We need the lower plate of a U-shaped magnet track, 180 a year. Measure x from the closed edge of the U, y from the section's middle. Sections stand end to end at 336 mm pitch on a flat base.

Eight magnets, 100 x 36 x 7 mm, are glued on top from x = 55 to 155, at 42 mm pitch. They face eight more across a 14 mm slot with about 0.64 T in it. A coil blade runs there with 1 mm of air on each side. The two rows attract with up to 5 kN.

A spacer covers x = 0 to 31.75. Its M6 clearance holes lie at x = 10. Screws at y = ±42 and ±126 close the U; those at y = 0 and ±84 go on into the base. Two 8 mm dowels stand 10 mm out of the base at x = 15.875, y = ±150, and take up to 2,830 N along y. The air is dry.

The plate has to carry flux and hold the slot open, so it is mild steel. Half a pole's flux, 0.64 × 2/π × 21 mm, gives about 0.7 T in 12 mm of steel, well below saturation.

Stiffness sets the thickness. The 5 kN acts about 73 mm beyond the spacer and bends the free edge by roughly 0.14 mm. A 6 mm plate would bend eight times as much, about 1.1 mm, and use up the blade's air.

The plate is 158 mm wide, just past the magnets, and 335.2 mm long, leaving 0.8 mm between sections. Four holes are threaded M6 to close the U; three are 6.6 mm clearance holes. One dowel gets a round 8.03 mm hole and the other a slot along y, so their spacing can't jam the fit. The blank is laser-cut, drilled and reamed, ground flat for the glue, and nickel-plated against rust.

The part in build123d (millimetres):

```python
"""Lower yoke."""

from build123d import *

def row(n, pitch):
    """n places about zero."""
    return [(k - (n - 1) / 2) * pitch for k in range(n)]


CLEAR = {3: 3.4, 4: 4.5, 5: 5.5, 6: 6.6}
DOWEL_FIT = 8.03
DOWEL_SLOT = 11
POLE = 42
POLES = 8
YOKE_W = 158
YOKE_T = 12
YOKE_L = POLE * POLES - 0.8
SPACER_W = 31.75
YOKE_HOLE_X = 10
YOKE_YS = row(4, 2 * POLE)
TRACK_YS = row(3, 2 * POLE)
YOKE_DOWELS = [(SPACER_W / 2, y) for y in row(2, 300)]
FROM_X = (Align.MIN, Align.CENTER, Align.MIN)

with BuildPart() as yoke:
    Box(YOKE_W, YOKE_L, YOKE_T, align=FROM_X)
    with Locations([(YOKE_HOLE_X, y) for y in YOKE_YS]):
        Hole(3)
    with Locations([(YOKE_HOLE_X, y) for y in TRACK_YS]):
        Hole(CLEAR[6] / 2)
    with BuildSketch():
        with Locations(YOKE_DOWELS[0]):
            Circle(DOWEL_FIT / 2)
        with Locations(YOKE_DOWELS[1]):
            SlotOverall(DOWEL_SLOT, DOWEL_FIT, rotation=90)
    extrude(amount=YOKE_T, mode=Mode.SUBTRACT)

result = yoke.part
```
